A ball nut must be fixed to the vertical slide of a router. The screw's axis is the datum.

The nut's body is 40 mm in diameter and 73 mm long. Its 62 mm flange, cut to 48 mm across the sides, points down and has six M6 holes on a 51 mm circle: front, back and at 45 degrees between. The slide's face is 35 mm from the axis; a shim of about 1.5 mm, ground to suit, goes between. Four M8 screws come through the slide, 42 mm either side, at 28 and 63 mm above the flange face, and reach 12.5 mm past the shim.

On the opposite side a fixed plate stands 35 mm from the axis. Guide blocks leave 66 mm either side. Rubber buffers 20 mm in diameter, 42 mm to one side, end the stroke by meeting this part from above and below. Their faces are 445 mm apart and the stroke is 370. This part is also the target of the home switch, an M12 inductive sensor that reaches 4 mm on steel. It stands 1 mm out of the fixed plate, 50 mm from the axis on the buffers' side and 10 mm below the upper buffer's face. Peak thrust is 4,700 N. One per machine, 60 a year.

The buffers settle the height: 445 less 370 leaves 75 mm, which also covers the nut's 73 mm body. Flat end faces meet them, beside the flange's cut side.

I make it as one block of aluminium 6061, milled and bored from sawn bar, 110 mm wide. From the axis it reaches 33.5 mm to the shim and 33 mm the other way, so it passes the fixed plate by 2 mm and the home switch by 1 mm. On aluminium the switch reaches only some 40% of its 4 mm, about 1.6 mm, which still finds the block. A 40 mm bore right through locates the nut.

Six M6 threads 16 mm deep take the flange, with 2.5 mm of metal between thread and bore. The M8 threads are 20 mm deep, and the screws fill 12.5 mm of them, just over one and a half diameters, as aluminium needs more length than steel.

The thrust acts 35 mm from the slide and tilts the block with 165 N m. Over screws 35 mm apart that is 4.7 kN on a pair, which two M8 screws carry easily.

The model, in FreeCAD:

```python
"""Nut housing. Its top takes the nut's flange; it is fitted upside down."""

import math
import FreeCAD as App
import Part
from FreeCAD import Vector

BEDDING = 3
GUIDE = {25: dict(top=40),
         20: dict(top=30)}
THICK = 20
BRIDGE_W = 180
BRIDGE_X = 78
BRIDGE_FRONT = BRIDGE_X - BRIDGE_W / 2
X_STRIP = (30, 10)
X_SEAT = BRIDGE_FRONT - X_STRIP[1] - BEDDING
CARRIAGE_BACK = X_SEAT - GUIDE[25]["top"]
CARRIAGE_FRONT = CARRIAGE_BACK - THICK
Z_SEAT = 2
Z_RISER = 42
SLIDE_BACK = CARRIAGE_FRONT + Z_SEAT - GUIDE[20]["top"] - Z_RISER
SCREW_X = (CARRIAGE_FRONT + SLIDE_BACK) / 2
SEAT_FRONT = 33
SEAT_W = 110
SEAT_BOLT_Y = 42
SHIM = 1.5  # under the nut's housing; it is ground to the gap that is measured there, so that the screw isn't pulled aside
HOUSING_BACK = SCREW_X - SLIDE_BACK - SHIM
NUT_D = 40
NUT_PCD = 51
NUT_HOUSING = 75
PITCH = {3: 0.5, 4: 0.7, 5: 0.8, 6: 1, 8: 1.25, 10: 1.5, 12: 1.75}
UP = Vector(0, 0, 1)
REAR = Vector(1, 0, 0)


def blind_thread(point, out, d, depth):
    """Tapped to depth, drilled three pitches further."""
    core, end = (d - PITCH[d]) / 2, depth + 3 * PITCH[d]
    into = out * -1
    thread = Part.makeCylinder(d / 2, depth, point, into)
    drill = Part.makeCylinder(core, end, point, into)
    tip = Part.makeCone(core, 0, core * math.tan(math.radians(31)), point + into * end, into)
    return thread.fuse([drill, tip]).removeSplitter()


def both(half):
    return -half, half


def screw_seat(high, d, bolts, back):
    """A block on the ball screw's axis that is bolted by its face toward +x; d is the bore's diameter."""
    seat = Part.makeBox(SEAT_FRONT + back, SEAT_W, high, Vector(-SEAT_FRONT, -SEAT_W / 2, 0))
    seat = seat.cut(Part.makeCylinder(d / 2, high))
    seat = seat.cut(Part.makeCone(d / 2, d / 2 + 0.5, 0.5, Vector(0, 0, high - 0.5)))
    for y in both(SEAT_BOLT_Y):
        for z in bolts:
            seat = seat.cut(blind_thread(Vector(back, y, z), REAR, 8, 20))
    return seat


NUT_BOLTS = [Vector(NUT_PCD / 2 * math.cos(math.radians(a)), NUT_PCD / 2 * math.sin(math.radians(a)), NUT_HOUSING)
             for a in (0, 45, 135, 180, 225, 315)]
HOUSING_BOLT_Z = (28, NUT_HOUSING - 12)

part = screw_seat(NUT_HOUSING, NUT_D, [NUT_HOUSING - z for z in HOUSING_BOLT_Z], HOUSING_BACK)
for point in NUT_BOLTS:
    part = part.cut(blind_thread(point, UP, 6, 16))

result = part.removeSplitter()
Part.show(result)
```
